The last gear in a wheel's hub drive turns the wheel itself. Design it for 80 a year.

Three planets on fixed pins drive it from inside. They have 45 teeth of module 0.8 and 20 degrees, and their axes lie 25.2 from the wheel's axis. Measured from the gear's seat on the hub cap, their teeth reach from 1.6 to 12.4.

The cap centres the gear in a recess 108 across and 2 deep, with a flat seat from 88 outward. Six M4 screws come through the cap on a 99 circle, the first at 15°, and reach 9 past the seat. Tie rods stand around the gear and leave 132 free.

Peak torque is 39 N m at up to 133 rpm. It runs in grease, sealed in.

The planets settle the teeth: 45 + 2 x 25.2 / 0.8 = 108, on a pitch circle of 86.4.

At peak the teeth carry 39 / 0.0432 = 903 N, or 301 N at each planet. The gear is 12 wide and meshes over 10.4, so a tooth bends with about 70 MPa. That is little enough for 42CrMo4 as sold at 30 HRC. The teeth can be cut in it directly on a gear shaper, with no hardening afterwards to pull a thin ring out of round. A broach of this size would not pay at 80 a year.

It is turned from thick tube, and the outside is ground to 107.96 to centre in the recess. The screw holes are tapped right through, and 3.3 mm of steel remains between them and the tooth roots. Each screw carries 39 / 0.0495 / 6 = 131 N at peak.

CAD program (CadQuery, mm):

```python
"""Ring gear."""

import math
import cadquery as cq

SLIP = 0.04
MODULE = 0.8
SUN = 18
PLANET = 45
BACKLASH = 0.04
RING = SUN + 2 * PLANET
RING_D = 108
RING_W = 12
RING_PCD = 99


def polar(radius, angle):
    return radius * math.cos(math.radians(angle)), radius * math.sin(math.radians(angle))


def circle_of(diameter, count, start=0):
    """Points evenly spaced on a pitch circle."""
    return [polar(diameter / 2, start + k * 360 / count) for k in range(count)]


def flank_points(teeth, inner, outer, thicker):
    """Radius and half angle of an involute tooth of 20 degrees, at its foot, middle and tip."""
    pitch, involute = MODULE * teeth / 2, lambda angle: math.tan(angle) - angle
    base = pitch * math.cos(math.radians(20))
    half = lambda r: math.degrees((math.pi * MODULE / 2 + thicker) / (2 * pitch) + involute(math.radians(20)) - involute(math.acos(min(base / r, 1))))
    foot = max(pitch - inner, base)
    return [(r, half(r)) for r in (foot, (foot + pitch + outer) / 2, pitch + outer)]


def ring_teeth():
    """The corners of the ring gear's toothed hole."""
    # With 108 teeth the involute lies within 0.02 of a straight flank
    foot, _, tip = flank_points(RING, MODULE, 1.25 * MODULE, BACKLASH + 0.04)
    return [polar(r, k * 360 / RING + side * a) for k in range(RING) for side, (r, a) in ((-1, foot), (-1, tip), (1, tip), (1, foot))]


RING_SCREWS = circle_of(RING_PCD, 6, 15)

result = (
    cq.Workplane("XY")
    .circle((RING_D - SLIP) / 2)
    .polyline(ring_teeth()).close()
    .pushPoints(RING_SCREWS)
    .circle(2)
    .extrude(RING_W)
)
```
